An installer pushes a 6.3 x 0.8 mm earth sleeve (IEC 61210) onto this part from above, with up to 80 N. It sits on the vertical end face of a steel core's top yoke, which is 25 mm high and 90 mm long. From the face's upper edge, the part may stand 15 mm up and 8 mm out, and the connected sleeve should stay over the core, not beside it. The core and this part join the transformer's protective earth in a dry cabinet. 10,000 a year.

The sleeve fixes the blade: 6.3 mm wide, 0.8 mm thick, with a 1.7 mm detent hole 4 mm from the tip. I stamp the whole tab from 0.8 mm galvanised DX51D, so the blade needs no folding to thickness. The tip's corners are cut and both faces coined to a 10° lead-in.

A pad 16 mm wide and 8.5 mm high is welded to the end face. Just above the core the strip bends 25° inwards, so the blade's tip lies within the core's width.

The 80 N push has a part of 34 N that peels the pad outwards. With the weld at mid-pad, 4.25 mm below the bend, that is about 85 MPa in the strip. A sideways knock is worse: some 18 N at the tip brings the blade to about 214 MPa, near yield.

CAD program (FreeCAD, mm):

```python
"""Earth tab. Origin at the bend."""

from math import cos, radians, sin, tan
import FreeCAD as App
import Part
from FreeCAD import Vector

BLADE_W, BLADE_T, BLADE_L, BLADE_TIP, DETENT_D, DETENT_AT = 6.3, 0.8, 8, 0.9, 1.7, 4
BEVEL_L, BEVEL = 1, 10  # lead-in on both faces
EARTH_W = 16
EARTH_H = 8.5
EARTH_ARM = 9.6
EARTH_LEAN = 25
EARTH_R = 0.8


def both_sides(half):
    """A symmetric outline from its right half."""
    return [*half, *[(-x, y) for x, y in reversed(half)]]


def bend_point(radius, angle):
    """Point on the bend, at an angle from its lower end."""
    middle = EARTH_R + BLADE_T / 2
    a = radians(angle)
    return Vector(middle - radius * cos(a), 0, radius * sin(a) - middle * tan(radians(EARTH_LEAN / 2)))


def bend_arc(radius):
    """One face of the bend, in section."""
    return Part.Arc(*[bend_point(radius, a) for a in (0, EARTH_LEAN / 2, EARTH_LEAN)]).toShape()


# Frame of the blade: origin at the tip, z along the arm, x through the thickness
tip = Vector(EARTH_ARM * sin(radians(EARTH_LEAN)), 0, EARTH_ARM * cos(radians(EARTH_LEAN)))
blade = App.Placement(tip, App.Rotation(Vector(0, 1, 0), EARTH_LEAN))

# Bent strip, with the lead-in drawn into its section
inner, outer = EARTH_R, EARTH_R + BLADE_T
lead_in = both_sides([(BLADE_T / 2, -BEVEL_L), (BLADE_T / 2 - BEVEL_L * tan(radians(BEVEL)), 0)])
arm = Part.makePolygon([
    bend_point(inner, EARTH_LEAN),
    *[blade.multVec(Vector(x, 0, z)) for x, z in lead_in],
    bend_point(outer, EARTH_LEAN),
])
foot = Part.makePolygon([
    bend_point(outer, 0),
    Vector(-BLADE_T / 2, 0, -EARTH_H),
    Vector(BLADE_T / 2, 0, -EARTH_H),
    bend_point(inner, 0),
])
section = Part.Face(Part.Wire([bend_arc(inner), *arm.Edges, bend_arc(outer), *foot.Edges]))
section.translate(Vector(0, -EARTH_W / 2, 0))
tab = section.extrude(Vector(0, EARTH_W, 0))

# Waste beside the blade
outline = both_sides([(BLADE_W / 2, -BLADE_L), (BLADE_W / 2, -BLADE_TIP), (BLADE_W / 2 - BLADE_TIP, 0)])
points = [Vector(-BLADE_T, y, z) for y, z in outline]
keep = Part.Face(Part.makePolygon(points + points[:1])).extrude(Vector(2 * BLADE_T, 0, 0))
waste = Part.makeBox(2 * BLADE_T, EARTH_W, BLADE_L, Vector(-BLADE_T, -EARTH_W / 2, -BLADE_L)).cut(keep)
detent = Part.makeCylinder(DETENT_D / 2, 2 * BLADE_T, Vector(-BLADE_T, 0, -DETENT_AT), Vector(1, 0, 0))

for tool in (waste, detent):
    tab = tab.cut(tool.transformed(blade.toMatrix()))

result = tab.removeSplitter()
Part.show(result)
```
